A small table holds the tray from which a robot picks food bags. Its four legs are 30 mm square, and along the table's length their facing sides stand 440 mm apart; this part joins them, once at the top and once near the floor on each side. The upper ones lie flush with the legs' tops and support a 2 mm stainless sheet. At worst one of them takes 250 N at its middle, from the tray and a hand leaning on it. The table is wiped down damp daily, and 240 of these parts are needed a year.

With square legs and a flat top to support, a square tube of the legs' own width, 30 mm, brings all faces flush. It is 304 like the sheet above, so the frame can be welded and needs no paint.

The length is simply the gap, 440 mm, with square saw cuts. There are no holes for water or dust to enter, and the legs close both ends once the weld runs all round. The legs' corners are rounded to 3 mm, so at the rail's two side walls the weld has a gap to fill, from 0.4 mm at the wall's inside to 3 mm at its outside.

A 1.5 mm wall is enough. With 250 N at the middle, the stress is 250 × 440 / 4 / 1,464 = 19 MPa and the sag 0.1 mm, even if the welds held no moment. The lower rails carry less, but share the size so that only one length is cut.

The part in CadQuery (millimetres):

```python
"""Long rail."""

import cadquery as cq

STAND_Y, STAND_TUBE, STAND_WALL = (-495, 5), 30, 1.5
STAND_L = STAND_Y[1] - STAND_Y[0]
w = STAND_TUBE
h = STAND_TUBE
wall = STAND_WALL
length = STAND_L - 2 * STAND_TUBE

bore = (
    cq.Workplane("XY")
    .rect(w - 2 * wall, h - 2 * wall)
    .extrude(length)
    .edges("|Z")
    .fillet(wall)
)

tube = (
    cq.Workplane("XY")
    .rect(w, h)
    .extrude(length)
    .edges("|Z")
    .fillet(2 * wall)
    .cut(bore)
)

result = tube
```
